Process gas enters a vacuum chamber from a manifold block that sits on top, and this part connects the two. The chamber is a stainless cylinder lying on its side, 150 mm in bore with a 3.04 mm wall and a 25.5 mm hole at its crown. The manifold has a flat underside 44 mm wide, a 4 mm gas outlet in the middle, and two M4 screws 13.5 mm to either side of it; its face should stand at least 10 mm above the crown. The joint between them is opened for service and must seal vacuum with a 9 x 2.5 mm O-ring. The part is welded into the chamber and may leave no trapped gap on the vacuum side. Make 200 a year, for oxygen, argon and air.

Welding to a stainless chamber decides the material, 316L, and a round part with a round shank is turned from bar.

The head is 38 mm across and 12 high, which lifts the manifold clear of the shell. Under it a 25.4 mm shank drops into the chamber's hole. It ends 73.5 mm from the chamber's axis. The wall's inner surface at the shank's edge lies at √(75² − 12.7²) = 73.9 mm, so the shank's end stands proud all round. Its edge has a 0.5 mm chamfer, and the weld is laid from inside, which leaves no crevice toward the vacuum.

The O-ring lies in a face groove 3.3 wide and 1.9 deep, squeezed by (2.5 − 1.9) / 2.5 = 24%. A 5 mm bore meets the 4 mm outlet with room for misalignment. Both M4 threads are blind: their core holes end 8.4 mm down in the 12 mm head, so they cannot leak.

The part in CadQuery (millimetres):

```python
"""Gas boss. The manifold's seat is z = 0."""

import cadquery as cq


def either_side(half, at=(0, 0)):
    return [(at[0] - half, at[1]), (at[0] + half, at[1])]


PLATE = 3.04
PITCH = {3: 0.5, 4: 0.7, 5: 0.8, 6: 1, 8: 1.25, 10: 1.5}
CHAMFER = 0.5
KF25 = (40, 26.2, 25.4, 22.2)
BORE = 150
SHELL_R = BORE / 2 + PLATE
BOSS_THREAD = 7
STUB_ROOT = 73.5
BOSS_D = 38
BOSS_H = 12
BOSS_BORE = 5
BOSS_SCREW = 13.5
BOSS_RING = (9, 2.5)
BOSS_L = SHELL_R + BOSS_H - STUB_ROOT
GROOVE = {1.5: (2, 1.15), 2: (2.7, 1.5), 2.5: (3.3, 1.9), 3.53: (4.7, 2.7)}  # face grooves by cord: width, depth


def tap(body, places, d, depth):
    """Blind threads in the top face, with the core hole two pitches deeper."""
    top = body.faces(">Z").workplane(origin=(0, 0, 0))
    return (
        top.pushPoints(places)
        .hole(d, depth)
        .pushPoints(places)
        .hole(d - PITCH[d], depth + 2 * PITCH[d])
    )


def ring_groove(body, ring):
    """A face groove for vacuum: the O-ring lies against its inner wall."""
    r, (wide, deep) = ring[0] / 2, GROOVE[ring[1]]
    top = body.faces(">Z").workplane(origin=(0, 0, 0))
    return top.circle(r + wide).circle(r).cutBlind(-deep)


boss = (
    cq.Workplane("XY")
    .circle(BOSS_D / 2)
    .extrude(-BOSS_H)
    .faces("<Z")
    .workplane()
    .circle(KF25[2] / 2)
    .extrude(BOSS_L - BOSS_H)
    .faces("<Z")
    .edges()
    .chamfer(CHAMFER)
    .faces(">Z")
    .workplane(origin=(0, 0, 0))
    .hole(BOSS_BORE)
)
boss = ring_groove(boss, BOSS_RING)
boss = tap(boss, either_side(BOSS_SCREW), 4, BOSS_THREAD)

result = boss
```
